The front end of a servo motor: it bolts to the machine and holds the front bearing. Distances run back from the mounting face, and angles anticlockwise as seen from the front.

- Machine: 130 mm square, pilot 110 h7 standing 6 forward, four 9 mm holes on a 145 circle at 45°. Nothing else may stand proud of the face outside the pilot.
- Bearing: 30 × 62 × 16, from 5 to 21. A flat ring, held by four M4 screws at radius 36, clamps its outer ring from behind.
- Motor frame: joint at 18, bore 122.4 H7 and 5.5 deep, four M6 threads at radius 68, at 60° and every 90° on. The joint must be watertight. Outside, the frame is 128 round, with two rails on each of its four sides, 12.5 wide and 64.6 from the axis.
- Winding: reaches forward to 19, between radii 41 and 58.
- Shaft: 28 mm, with room for an optional seal of 45 outside diameter. A circlip holds the bearing's inner ring on it; it goes on from the front, 40.5 across when spread.
- Bearing load: 1,450 N radial, 482 N axial. Torque: 28.7 N m.
- Coolant splash; 20,000 a year.

Pockets, ribs and bosses on both sides at 20,000 a year call for die casting, in A380. Only the working faces are turned, from 0.5 mm of stock, and the holes are finished by drilling.

The flange is 12 mm thick. Four notches 7 mm deep sink the M6 heads, which are 6 mm high, below the mounting face. Between pilot and hub the front is recessed down to a 3.2 mm wall, crossed by three spokes. Behind it, six ribs tie the bearing boss to the outer wall; they stop at 15 mm, clear of the winding.

The boss ends at 20.8 mm, so the bearing stands 0.2 mm proud and the ring clamps it, not the casting. The radial load presses the seat with only 1,450 / (62 × 16) = 1.5 MPa.

A 5 mm spigot, h6 in the frame's H7 bore, lines the bearing up with the frame. Its groove squeezes a 1.5 mm O-ring to 1.15. A 45 mm bore in front takes the optional seal.

The part in build123d (millimetres):

```python
"""Front bracket. The mounting face is at z = 0 and +Z points forward, so what lies behind the face has a negative z."""

import functools
import math
from build123d import *

STOCK = 0.5  # left on the machined faces of the die castings
LEAD = 0.5  # lead-in chamfers
SPIGOT_PLAY = 0.02
PITCH = {3: 0.5, 4: 0.7, 5: 0.8, 6: 1}
CLEAR = {3: 3.4, 4: 4.5, 6: 6.6}
POINT = 140  # drill point
QUARTERS = (0, 90, 180, 270)
FLANGE, FLANGE_T, FLANGE_CORNER = 130, 12, 23
PILOT_R, PILOT_H, PILOT_RELIEF = 55, 6, 0.25
MOUNT_R, MOUNT_D = 72.5, 9
JACK_ANGLE, JACK_SINK = 37.5, 4.8
RECESS_R, HUB_R, SPOKE_W, SPOKE_H, SPOKE_ANGLES = 49.5, 32.5, 10, 4, (30, 150, 270)
SEAL_R, SEAL_Z, THROAT_R = 22.5, -2, 20.75  # seat for the optional shaft seal, left empty
TIE_R = 68
TIE_ANGLE = 60
NOTCH_W, NOTCH_DEEP = 12, 7
FLOOR_Z, ROOM_Z, RELIEF_R, BOSS_R = -4, -3.2, 27, 35
PLATE_R = 41
PLATE_SCREW_R = 36
PLATE_TAP = 9.5
SPIGOT_R, SPIGOT_IN, SPIGOT_L = 61.2, 58.6, 5
GLAND_DEEP = 1.15
GLAND_W = 2
GLAND_AT = 1.2
FRAME_Z = -18
FRAME_R = 64
RAIL_TOP = 64.6
WIDE_RAIL, NARROW_RAIL = (28, 40.5), (-38, -25.5)
FRONT_BEARING, FRONT_BEARING_Z = (30, 62, 16), -5  # 6206


def polar(r, angle):
    return r * math.cos(math.radians(angle)), r * math.sin(math.radians(angle))


def circle_of(r, first, angles=QUARTERS):
    return [polar(r, first + a) for a in angles]


TIE_HOLES, MOUNT_HOLES, JACK_HOLES = circle_of(TIE_R, TIE_ANGLE), circle_of(MOUNT_R, 45), circle_of(MOUNT_R, JACK_ANGLE)
CORE_PIN_R, STUB_CORE_AT, RAIL_CORES, HUB_CORES = 1.4, (57.4, 32), circle_of(64, 54.3), circle_of(RELIEF_R, 0, SPOKE_ANGLES)
CORNER_CORES = [p for r, a in ((65.9, -18.5), (65.9, 18.5), (65.9, 40.5), (65.9, 48.5), (74.5, 52.5)) for p in circle_of(r, a)]
PLATE_HOLES = circle_of(PLATE_SCREW_R, 45)


def level(z):
    return Plane.XY.offset(z)


def outline(points, plane=Plane.XZ):
    """A closed sketch through points; a third number rounds that corner. On XZ it is half a section, (r, z)."""
    with BuildSketch(plane) as sketch:
        Polygon(*[p[:2] for p in points], align=None)
        for x, y, radius in (p for p in points if len(p) == 3):
            fillet(sketch.vertices().sort_by_distance((x, y, 0))[0], radius)
    return sketch.sketch


def drill_depth(d, deep):
    """To the drill's tip, for a thread of that depth."""
    return deep + 2 * PITCH[d] + (d - PITCH[d]) / 2 / math.tan(math.radians(POINT / 2))


@functools.cache
def tapped(d, deep):
    """A blind tapped hole below z = 0."""
    core = (d - PITCH[d]) / 2
    with BuildPart() as hole:
        revolve(outline([(0, 0), (d / 2, 0), (d / 2, -deep), (core, -deep), (core, -deep - 2 * PITCH[d]), (0, -drill_depth(d, deep))]), Axis.Z)
    return hole.part


def spigot_line(face, way):
    """Spigot with O-ring groove that enters the frame, from its tip to the joint face."""
    r, root = SPIGOT_R - SPIGOT_PLAY / 2, SPIGOT_R - GLAND_DEEP
    steps = [(r - LEAD, SPIGOT_L), (r, SPIGOT_L - LEAD), (r, GLAND_AT + GLAND_W), (root, GLAND_AT + GLAND_W), (root, GLAND_AT), (r, GLAND_AT), (r, 0)]
    return [(x, face + way * z) for x, z in steps]


PLATE_Z = FRONT_BEARING_Z - FRONT_BEARING[2]
BOSS_Z = PLATE_Z + 0.2  # even the narrowest outer ring stands proud, so that the plate clamps it
PILOT_LINE = [(PILOT_R - LEAD, PILOT_H), (PILOT_R, PILOT_H - LEAD), (PILOT_R, 1.2), (PILOT_R - PILOT_RELIEF, 0.8), (PILOT_R - PILOT_RELIEF, 0)]
SEAL_BORE = [(SEAL_R + 1, PILOT_H), (SEAL_R, PILOT_H - 1), (SEAL_R, SEAL_Z), (THROAT_R, SEAL_Z)]
FRONT_BORE = [(FRONT_BEARING[1] / 2 + LEAD, BOSS_Z), (FRONT_BEARING[1] / 2, BOSS_Z + LEAD), (FRONT_BEARING[1] / 2, FRONT_BEARING_Z),
              (RELIEF_R, FRONT_BEARING_Z), (RELIEF_R, FLOOR_Z), (THROAT_R, FLOOR_Z)]


def front_pins():
    """What is cored from the flange face: notches for the heads of the tie screws, and the mounting holes."""
    with BuildPart() as pins:
        with BuildSketch(level(STOCK)):
            with PolarLocations(0, 4):
                with Locations((TIE_HOLES[0][0], TIE_HOLES[0][1] + 5)):
                    SlotCenterToCenter(10, NOTCH_W + 0.4, rotation=90)
        extrude(amount=-NOTCH_DEEP - STOCK, taper=3.5)
        with BuildSketch(level(STOCK)):
            with Locations(*MOUNT_HOLES):
                Circle(MOUNT_D / 2 - 0.25)
        extrude(amount=-FLANGE_T - STOCK, taper=2.5)
    return pins.part


def pilot_recess():
    """The ring between hub and pilot: three spokes part it into pockets, blended all round."""
    w = SPOKE_W / 2
    spoke = outline([(-w - 0.4, -1), (w + 0.4, -1), (w, SPOKE_H), (-w, SPOKE_H)], Plane.YZ.offset(HUB_R - 3))
    with BuildPart() as recess:
        revolve(outline([(HUB_R, PILOT_H), (HUB_R + 0.4, 0), (RECESS_R - 0.4, 0), (RECESS_R, PILOT_H)]), Axis.Z)
        for angle in SPOKE_ANGLES:
            extrude(Rot(Z=angle) * spoke, RECESS_R - HUB_R + 4, dir=(*polar(1, angle), 0), mode=Mode.SUBTRACT)
        fillet(recess.edges().filter_by_position(Axis.Z, SPOKE_H / 2 - 0.5, SPOKE_H / 2 + 0.5), 2.2)
        fillet(recess.edges().group_by(Axis.Z)[0], 1.5)
    return recess.part


@functools.cache
def front_casting():
    joint, tip, seat = FRAME_Z - STOCK, FRAME_Z - SPIGOT_L - STOCK, FRONT_BEARING[1] / 2
    with BuildPart() as casting:
        with BuildSketch(level(STOCK)):
            RectangleRounded(FLANGE, FLANGE, FLANGE_CORNER)
        extrude(amount=-FLANGE_T - STOCK, taper=1)
        with BuildSketch(level(-FLANGE_T)):  # stubs that carry on the frame's rails
            with PolarLocations(0, 4):
                for x0, x1 in (WIDE_RAIL, NARROW_RAIL):
                    with Locations(((x0 + x1) / 2, RAIL_TOP + 0.1)):
                        RectangleRounded(x1 - x0 + 0.6, 18, 1.5, align=(Align.CENTER, Align.MAX))
        extrude(amount=joint + FLANGE_T, taper=1.5)
        revolve(outline([(0, PILOT_H), (PILOT_R + 0.3, PILOT_H), (PILOT_R + STOCK, STOCK), (FRAME_R + 0.4, -FLANGE_T), (FRAME_R + 0.2, joint),
                         (SPIGOT_R + STOCK, joint), (SPIGOT_R + 0.3, tip), (0, tip)]), Axis.Z)
        # recess in the pilot, and the room for the end turns
        add(pilot_recess(), mode=Mode.SUBTRACT)
        revolve(outline([(0, tip), (SPIGOT_IN, tip), (SPIGOT_IN - 0.7, ROOM_Z, 1), (BOSS_R + 0.7, ROOM_Z, 1), (BOSS_R, BOSS_Z - STOCK), (0, BOSS_Z - STOCK)]), Axis.Z, mode=Mode.SUBTRACT)
        for angle in range(0, 360, 60):  # ribs
            rib = [(-1.9, FLOOR_Z + 1), (-1.4, -15), (1.4, -15), (1.9, FLOOR_Z + 1)]
            extrude(Rot(Z=angle) * outline(rib, Plane.YZ.offset(BOSS_R - 1)), SPIGOT_IN - BOSS_R + 2, dir=(*polar(1, angle), 0))
        with BuildSketch(level(FLOOR_Z + 1)):
            with Locations(*PLATE_HOLES):
                Circle(4.7)
        extrude(amount=BOSS_Z - STOCK - FLOOR_Z - 1, taper=2.2)
        revolve(outline([(0, PILOT_H), (SEAL_R - 0.3, PILOT_H), (SEAL_R - 0.75, SEAL_Z + STOCK), (THROAT_R - 0.35, SEAL_Z + STOCK), (THROAT_R - 0.7, FLOOR_Z - STOCK),
                         (RELIEF_R - 3.2, FLOOR_Z - STOCK), (RELIEF_R - 2.9, SEAL_Z, 0.8), (RELIEF_R - 0.8, SEAL_Z, 0.8), (RELIEF_R - 0.4, FRONT_BEARING_Z - STOCK),
                         (seat - 0.85, FRONT_BEARING_Z - STOCK), (seat - 0.25, BOSS_Z - STOCK), (0, BOSS_Z - STOCK)]), Axis.Z, mode=Mode.SUBTRACT)
        add(front_pins(), mode=Mode.SUBTRACT)
        with BuildSketch(level(joint)):
            with Locations(*TIE_HOLES):
                Circle(CLEAR[6] / 2 - 0.25)
        extrude(amount=-joint - NOTCH_DEEP, taper=2.7, mode=Mode.SUBTRACT)
        with BuildSketch(level(joint)):  # the other four stubs are cored
            with PolarLocations(0, 4):
                with Locations(STUB_CORE_AT):
                    SlotOverall(11, 4.2, rotation=103)
        extrude(amount=FLOOR_Z - joint, taper=2.5, mode=Mode.SUBTRACT)
        for z, places, deep in ((joint, RAIL_CORES, 8.5), (-FLANGE_T, CORNER_CORES + JACK_HOLES, 8), (FRONT_BEARING_Z - STOCK, HUB_CORES, 6)):
            with BuildSketch(level(z)):  # pins that lighten the heavy places from behind
                with Locations(*places):
                    Circle(CORE_PIN_R)
            extrude(amount=deep, taper=3, mode=Mode.SUBTRACT)
        with BuildSketch(level(ROOM_Z)):
            with PolarLocations((HUB_R + RECESS_R + 1) / 2, 3, SPOKE_ANGLES[0]):
                SlotOverall(9, 4.6)
        extrude(amount=SPOKE_H, taper=5, mode=Mode.SUBTRACT)
    return casting.part


tip = FRAME_Z - SPIGOT_L
with BuildPart() as bracket:
    add(front_casting())
    revolve(outline([*PILOT_LINE, (FLANGE, 0), (FLANGE, PILOT_H)]), Axis.Z, mode=Mode.SUBTRACT)
    revolve(outline([(0, tip), *spigot_line(FRAME_Z, -1), (FLANGE, FRAME_Z), (FLANGE, tip - 1), (0, tip - 1)]), Axis.Z, mode=Mode.SUBTRACT)
    revolve(outline([(0, PILOT_H), *SEAL_BORE, *FRONT_BORE[::-1], (PLATE_R + 2, BOSS_Z), (PLATE_R + 2, tip), (0, tip)]), Axis.Z, mode=Mode.SUBTRACT)
    for places, d in ((MOUNT_HOLES, MOUNT_D), (TIE_HOLES, CLEAR[6])):
        with Locations(*places):
            Hole(d / 2)
    with Locations(*JACK_HOLES):
        CounterSinkHole(2, JACK_SINK / 2, counter_sink_angle=90)
    with Locations(*[Location((x, y, BOSS_Z), (180, 0, 0)) for x, y in PLATE_HOLES]):
        add(tapped(4, PLATE_TAP), mode=Mode.SUBTRACT)

result = bracket.part
```
